A 118 kg spray drone needs a landing skid on each side, 400 a year. One design should serve both sides.

The frame's middle is 554 mm above the ground, and the frame slopes 10.5° down toward the nose. In the frame's own axes (u forward, y outward, w up, from that middle), the skid's ends go into two round sockets of 30.3 mm bore. Their axes pass through u = ±287, y = 191, w = -55. Each leans 11° away from the middle and 12° outward on its way down. The bores end 8 mm above those points, and an M6 bolt crosses each bore, fore and aft, 26 mm below them.

Each end carries 289 N standing. Touchdown can be at 1 m/s, on ruts and stubble. Keep it light, and expect mud and pesticide.

Both sockets lie in one plane that is splayed 12°, so a single tube bent in that plane can form both legs and the runner, with no joints. I use 30 × 2 mm 6061. It is bent soft, in T4, then aged to T6 and powder-coated.

All seven bends share a 75 mm centre-line radius, 2.5 diameters, so one bending die does the lot. The middle of the runner rises to 85 mm clear of the ground. The skid then stands on two feet, one at each end, and doesn't rock on a rut between them.

At the taller rear leg the splay puts the foot about 100 mm outboard of the socket's mouth: 289 N × 0.10 m on 1,155 mm³ is 25 MPa standing. The touchdown has no damper and must be tested. The cross holes are 7.5 mm for an M6 bolt, wide enough for the skid to fit on either side.

CAD program (FreeCAD, mm):

```python
"""Skid, drawn flat in its own plane: x is u, y runs up the splay, and the origin is the frame's point u = 0, y = 191, w = -55."""

import math
import FreeCAD as App
import Part
from FreeCAD import Vector

frame_z, frame_slope = 554, 10.5  # middle of the rails; the nose is down
BOTH = (-1, 1)


def sin(angle):
    return math.sin(math.radians(angle))


def cos(angle):
    return math.cos(math.radians(angle))


def tan(angle):
    return math.tan(math.radians(angle))


RAIL = App.Placement(Vector(0, 0, frame_z), App.Rotation(Vector(0, 1, 0), frame_slope))  # u along the rails, y across, w square to them


def to_rail(x, z):
    p = RAIL.inverse().multVec(Vector(x, 0, z))
    return p.x, p.z


skid_d, skid_wall, skid_r, skid_splay = 30, 2, 75, 12  # splay; one radius for all bends
leg_u, leg_w, leg_y, leg_rake = 287, -55, 191, 11  # on each leg's axis, near its top end in the socket
leg_way = Vector(sin(leg_rake), cos(leg_rake) * tan(skid_splay), -cos(leg_rake)).normalize()
leg_top, leg_bolt = -8, 26  # along the leg
leg_bolt_way = Vector(-cos(leg_rake), 0, -sin(leg_rake))
skid_corners = [(-405, 266), (-405, -64), (-194, 100), (109, 100), (298, -34), (345, 146), (273, 375)]  # (x, z)
SKID = App.Placement(Vector(0, leg_y, leg_w), App.Rotation(Vector(1, 0, 0), 90 + skid_splay))  # the left skid's plane, on the rail


def leg_point(along):
    return Vector(leg_u, leg_y, leg_w) + leg_way * along


def skid_points():
    """The corners of the skid's centre line in its own plane, from the rear socket to the front one."""
    ends = [(s * leg_point(leg_top).x, leg_point(leg_top).z) for s in BOTH]
    corners = [to_rail(*c) for c in skid_corners]
    for k, s in ((0, -1), (-1, 1)):
        corners[k] = (s * (leg_u + (leg_w - corners[k][1]) * tan(leg_rake)), corners[k][1])
    return [Vector(u, (w - leg_w) / cos(skid_splay), 0) for u, w in (ends[0], *corners, ends[1])]


def skid_path(points, radius):
    """The centre line, with an arc at each inner corner."""
    edges = []
    start = points[0]
    for before, corner, after in zip(points, points[1:], points[2:]):
        back = (before - corner).normalize()
        ahead = (after - corner).normalize()
        half = math.degrees(back.getAngle(ahead)) / 2
        arc_start = corner + back * (radius / tan(half))
        arc_end = corner + ahead * (radius / tan(half))
        arc_middle = corner + (back + ahead).normalize() * (radius / sin(half) - radius)
        edges.append(Part.LineSegment(start, arc_start).toShape())
        edges.append(Part.Arc(arc_start, arc_middle, arc_end).toShape())
        start = arc_end
    edges.append(Part.LineSegment(start, points[-1]).toShape())
    return Part.Wire(edges)


def skid_holes():
    """Cross holes for both bolts; they are wide enough for the skid to serve on either side."""
    at = SKID.inverse().multVec(leg_point(leg_bolt))
    across = SKID.Rotation.inverted().multVec(leg_bolt_way)
    holes = []
    for s in BOTH:
        toward = Vector(s * across.x, across.y, 0).normalize()
        length = skid_d + 10
        holes.append(Part.makeCylinder(7.5 / 2, length, Vector(s * at.x, at.y, 0) - toward * (length / 2), toward))
    return holes


def make_skid():
    """Bent from solution-treated tube, and then aged to T6."""
    points = skid_points()
    path = skid_path(points, skid_r)
    outer, inner = [
        path.makePipeShell([Part.Wire([Part.Circle(points[0], points[1] - points[0], r).toShape()])], True, False)
        for r in (skid_d / 2, skid_d / 2 - skid_wall)
    ]
    skid = outer.cut(inner)
    for hole in skid_holes():
        skid = skid.cut(hole)
    return skid


result = make_skid()
Part.show(result)
```
